Signals reach a robot's tool through round socket inserts. Each insert is pushed up from inside a housing and must be drawn tight and protected from above.

- Datum: the insert's axis, with z = 0 on the changer's coupling face.
- The insert has an M15 × 1 thread from z = -3 to 4.5, and above it a plastic nose of 13 mm that ends at 9.5.
- The housing's top, which takes the clamping force, is at z = -2.2. A plate around it has a 17.3 mm hole.
- A second connector stands 23 mm away, so there is no room for a spanner at the side.
- The robot half leaves room up to z = 11.
- It is bumped lightly at docking, in dust and splashes.
- 400 a year.

This is a ring nut and a guard in one. The M15 × 1 thread runs from its foot to z = 5, so it covers the insert's thread and pulls the insert up as the foot bears on the housing.

With 17 mm outside, it passes the plate's 17.3 mm hole and leaves a ring 1 mm wide around the thread to bear on. Above the thread the bore is 13.2 mm, which clears the plastic nose by 0.1 mm a side. The shell ends at z = 10, half a millimetre above the nose, so metal takes a bump first. Its outer top edge is rounded with 1 mm.

Since a spanner can't reach the side, a slot 1.2 mm wide and deep crosses the top for a driver with two pins or a forked blade. The nose stands 0.7 mm above the slot's floor, so a plain blade would land on the plastic; the fork's gap must be at least 13.2 mm wide and 1 mm deep.

Brass C360 turns and threads cleanly in such thin walls. The shell is turned from bar in two chuckings, slotted, and nickel-plated against moisture.

The part in build123d (millimetres):

```python
"""Face shell."""

from build123d import *

EDGE = 0.4
TOP_T = 1.9
TOP_SINK = 0.3
DECK_Z = -TOP_SINK - TOP_T
SHELL_D = 17
SHELL_H = 10
SHELL_BORE = 13.2
SLOT_W = 1.2
SLOT_DEPTH = 1.2
SHELL_THREAD, SHELL_PITCH, SHELL_TAP, SHELL_RUN_OUT = 15, 1, 5, 6.5
SHELL_TOP = [(SHELL_BORE / 2, SHELL_H), (SHELL_D / 2, SHELL_H, 1), (SHELL_D / 2, DECK_Z)]
SHELL_CORE = SHELL_THREAD - SHELL_PITCH
SHELL_STEP = [(SHELL_CORE / 2, SHELL_RUN_OUT), (SHELL_BORE / 2, SHELL_RUN_OUT + EDGE)]


def outline(points, plane=Plane.XY):
    """A polygon whose corners are rounded where they carry a third number."""
    with BuildSketch(plane) as sketch:
        with BuildLine():
            Polyline(*[p[:2] for p in points], close=True)
        make_face()
        for x, y, radius in (p for p in points if len(p) == 3):
            fillet(sketch.vertices().sort_by_distance((x, y, 0))[0], radius)
    return sketch.sketch


def section(points):
    return outline(points, Plane.XZ)


DOWN = (Align.CENTER, Align.CENTER, Align.MAX)

nut = [(SHELL_THREAD / 2, DECK_Z), (SHELL_THREAD / 2, SHELL_TAP), (SHELL_CORE / 2, SHELL_TAP)]
with BuildPart() as shell:
    revolve(section(SHELL_TOP + nut + SHELL_STEP), Axis.Z)
    with Locations((0, 0, SHELL_H)):
        Box(2 * SHELL_D, SLOT_W, SLOT_DEPTH, align=DOWN, mode=Mode.SUBTRACT)

result = shell.part
```
